- Upper tube of a laser head. It joins the lens holder to the slide, presses the lens stack down and guards the beam.
- Datum: the lens holder's top face, z up.
- Lens holder: M24 x 1.5 thread, 12 mm deep, with a 22.5 mm run-out below.
- Lens stack: a 20 mm ring whose top must be held at z = -12.9, against an O-ring.
- Slide: grips a 40 mm cylinder from z = 7 to 39.
- A fixed guard tube, 24 mm outside, hangs in from above. Its end moves between z = 11 and 69 as the head travels. The block it hangs from comes down to z = 83.
- Beam: up to 12 mm across, on the axis.
- Lens changes are by hand, in fume and dust.
- 150 a year.

Everything here lies round one axis, so the barrel is turned from 6061 with its thread, seat and bores concentric.

The shoulder lands on the lens holder's face and the nose ends 12.9 mm below it. The stack is thus pressed by a fixed amount, and the O-ring takes it up however hard someone screws. The thread ends in a 21.8 mm undercut, so the shoulder closes fully.

Above, the 40 mm outside fits the slide's clamp. A 26 mm bore gives the guard tube 1 mm all round and leaves a 7 mm wall under the clamp. The bore's floor is at z = 6, 5 mm below the tube's lowest point. The top is at z = 77, so the tube is still 8 mm inside at the other end of travel, and the block stays 6 mm clear. From the floor down, a 17 mm bore passes the 12 mm beam.

The model, in CadQuery:

```python
"""Barrel. Screws into the lens holder and presses the lens stack down; the guard tube dips into it.
Here z is measured from the nozzle's tip, so the lens holder's top face lies at z = 110."""

import cadquery as cq

BARREL_D = 40
TELESCOPE_D = 24
LENS_T = 2.5
LENS_SEAT, FOCUS_STEP = 56.5, 38.1  # over the nozzle's tip: lenses of 63.5 and 101.6 focus 6 under it
BODY_SPAN = (28, 110)
BARREL_TOP = 187


def turned(profile):
    """A profile of (diameter, z), revolved about z."""
    return cq.Workplane("XZ").polyline([(d / 2, z) for d, z in profile]).close().revolve(360, (0, 0), (0, 1))


SPACER_BOTTOM = LENS_SEAT + LENS_T
BARREL_BOTTOM = SPACER_BOTTOM + FOCUS_STEP
BARREL_FLOOR = BODY_SPAN[1] + 6
BARREL_NOSE = 1.5
CLEAR_BORE = 17

shoulder, nose = BODY_SPAN[1], BARREL_BOTTOM + BARREL_NOSE
barrel = turned([
    (CLEAR_BORE, BARREL_BOTTOM), (22, BARREL_BOTTOM), (22, nose), (24, nose + 1),
    (24, shoulder - 3), (21.8, shoulder - 3), (21.8, shoulder),
    (BARREL_D - 1, shoulder), (BARREL_D, shoulder + 0.5),
    (BARREL_D, BARREL_TOP - 1), (BARREL_D - 2, BARREL_TOP),
    (TELESCOPE_D + 2, BARREL_TOP), (TELESCOPE_D + 2, BARREL_FLOOR), (CLEAR_BORE, BARREL_FLOOR),
])

result = barrel
```
